- This piece joins a robot's shoulder joint to the tube of its upper arm. Datum: the seam face, z = 0, with z toward the tube.
- Joint side: a spigot Ø111.88, 2.5 mm long, enters the piece. A Ø3 dowel at radius 58, angle 0°, stands 1.5 mm proud.
- A split clamp grips a lip Ø129 and 2.7 mm thick, with a 15° flank behind it down to Ø122. The clamp reaches z = 5.25 and is Ø149 outside.
- A rubber band seals on Ø149 up to z = 8.25, where the Ø151 skin begins.
- Tube side: Ø108, bored Ø98 for 8 mm, its face at z = 34.6. A weld ring 1.6 mm thick lies before it.
- Load: 433 Nm in bending or twist.
- Wires with 8.4 mm square plugs pass through.
- 4,000 a year.

The piece has to come down from Ø151 to Ø108 within 33 mm and be welded to the tube, so I turn it from thick 6061-T6 tube, which can be joined with an AlMg5 ring.

A cone from z = 15 to 30.5, rounded by 3 mm at both ends, makes the change outside. Inside, a second cone narrows from Ø112 to Ø89. A spigot of Ø97.92, 8 mm long, centres the tube and backs the weld. At the weld 433 Nm in bending gives 11 MPa on the 5 mm ring, which leaves room for the softening that welding brings.

The seam side is machined after welding, so distortion doesn't tilt the joint's axis. There the Ø112 bore takes the spigot with 0.06 mm of play a side. The dowel's slot, 3.05 mm wide, runs radially, so it sets only the angle and doesn't fight the spigot.

CAD program (FreeCAD, mm):

```python
"""Root flare."""

import math
import FreeCAD as App
import Part
from FreeCAD import Vector

LEAD_IN = 0.5
EDGE = 0.3
BAND_WALL = 1
BAND_SEAT = 1
GAP = 0.5
FLANK = math.tan(math.radians(15))  # of the clamp lips
DOWEL_PROUD = 1.5
DOWEL_PLAY = 0.05

# skin: radius, band width
r, band = 75.5, 15
# connection: slide ring, pilot, neck, lip
slide = 2.5
pilot_r = 56
neck_r = 61
lip_r = 64.5
lip = 2.7
dowel = 3

band_r = r - BAND_WALL
clamp = band - BAND_SEAT - slide - 2 * GAP
nose = BAND_SEAT + GAP + clamp / 2

tube_r, wall, seat_r = 54, 6, 49
rim, flare, length = 15, 30.5, 33
TUBE_SPIGOT = 8
TUBE_PLAY = 0.04


def section(profile):
    """Half section about Z through (r, z); a third number chamfers that corner."""
    corners = []
    for k, p in enumerate(profile):
        here = Vector(p[0], 0, p[1])
        if len(p) == 3:
            for q in (profile[k - 1], profile[(k + 1) % len(profile)]):
                corners.append(here + (Vector(q[0], 0, q[1]) - here).normalize() * p[2])
        else:
            corners.append(here)
    return Part.Face(Part.makePolygon(corners + corners[:1]))


lip_root = lip + (lip_r - neck_r) * FLANK
dowel_r = pilot_r + GAP + dowel / 2


def dowel_slot(d, start, end, z, depth):
    """A dowel's slot, from one radius to the other and up from z."""
    width = d + DOWEL_PLAY
    slot = Part.makeBox(end - start, width, depth, Vector(start, -width / 2, z))
    upright = [e for e in slot.Edges if e.BoundBox.ZLength > depth / 2]
    return slot.makeFillet((d - GAP) / 2, upright)


# The seam is z = 0; the weld begins at z = length. The seam's side is machined on the welded link.
skin = band - nose
spigot_r = seat_r - TUBE_PLAY
bore_r = tube_r - wall - 3.5
profile = [
    (pilot_r, 0, EDGE), (lip_r, 0), (lip_r, lip), (neck_r, lip_root),
    (neck_r, skin - slide), (band_r, skin - slide), (band_r, skin), (r, skin),
    (r, rim), (tube_r, flare), (tube_r, length), (spigot_r, length),
    (spigot_r, length + TUBE_SPIGOT, LEAD_IN), (bore_r, length + TUBE_SPIGOT, EDGE),
    (bore_r, length), (pilot_r, rim - 3),
]
end = section(profile).revolve(Vector(0, 0, 0), Vector(0, 0, 1), 360)

# Both ends of the flare's slope are rounded
rounded = [e for e in end.Edges if isinstance(e.Curve, Part.Circle)
           and min(abs(e.CenterOfMass.z - rim), abs(e.CenterOfMass.z - flare)) < 0.01]
end = end.makeFillet(3, rounded)

# In the second lip, open to its pilot bore
end = end.cut(dowel_slot(dowel, pilot_r - dowel, dowel_r + dowel / 2 + GAP, 0, DOWEL_PROUD + GAP))

result = end
Part.show(result)
```
